What holds a thin side cover to a medical table without a screw showing outside? The cover is vacuum-formed ABS, 3 mm thick, and its flat inner face stands 25 mm from a folded steel skirt. The skirt is 1.5 mm thick and has a 4.5 mm hole on the axis of each fixing point, reachable from behind. The part wanted bridges that gap at two points on each cover. It carries the cover's weight of under 1 kg, plus knocks from feet and beds, and the cover must come off for service. Nothing else in the gap lies within 15 mm of the axis. Behind the skirt, a steel tube of the table crosses the axis at 45 mm, so the skirt is unscrewed and lifted off with its cover before a driver can reach the holes. 800 are needed a year.

The block must join the cover for good and the skirt for as long as wanted. Made of ABS like the cover, it can be bonded with the same cement to the inner face, so nothing shows outside.

It is a plain cylinder turned from 20 mm rod and cut to 25 mm, exactly the gap. The cover therefore cannot be pulled inward when the screw is tightened. The end gives about 270 mm² to the glue.

A 3.3 mm pilot runs right through, for a 4.2 mm tapping screw from behind the skirt. A 16 mm screw loses 1.5 mm in the sheet and holds in 14.5 mm of plastic, with nearly 8 mm of wall around it. Both ends are alike, so the block cannot be glued in the wrong way round. Edges are broken by 0.5 mm.

CAD program (FreeCAD, mm):

```python
"""Cover block."""

import FreeCAD as App
import Part
from FreeCAD import Vector

COVER_DEPTH = 22
COVER_PANEL = 6
COVER_WALL = 3
COVER_BLOCK_D = 20


def stepped(steps, bore=0, edge=0.5):
    """Half the section of a turned piece: (diameter, length) from z = 0 up, with its end edges broken."""
    inner = [(bore / 2 + edge, 0), (bore / 2, edge)] if bore else [(0, 0)]
    points, z = [], 0
    for d, length in steps:
        points += [(d / 2, z), (d / 2, z + length)]
        z += length
    first, last = points[0][0], points[-1][0]
    points = [(first - edge, 0), (first, edge), *points[1:-1], (last, z - edge), (last - edge, z), *((r, z - h) for r, h in inner), *inner[::-1]]
    return Part.Face(Part.makePolygon([Vector(r, 0, h) for r, h in points + points[:1]]))


COVER_BLOCK_STEPS, COVER_BLOCK_PILOT = [(COVER_BLOCK_D, COVER_DEPTH + COVER_PANEL - COVER_WALL)], 3.3

block = stepped(COVER_BLOCK_STEPS, COVER_BLOCK_PILOT).revolve(Vector(0, 0, 0), Vector(0, 0, 1), 360)

result = block
Part.show(result)
```
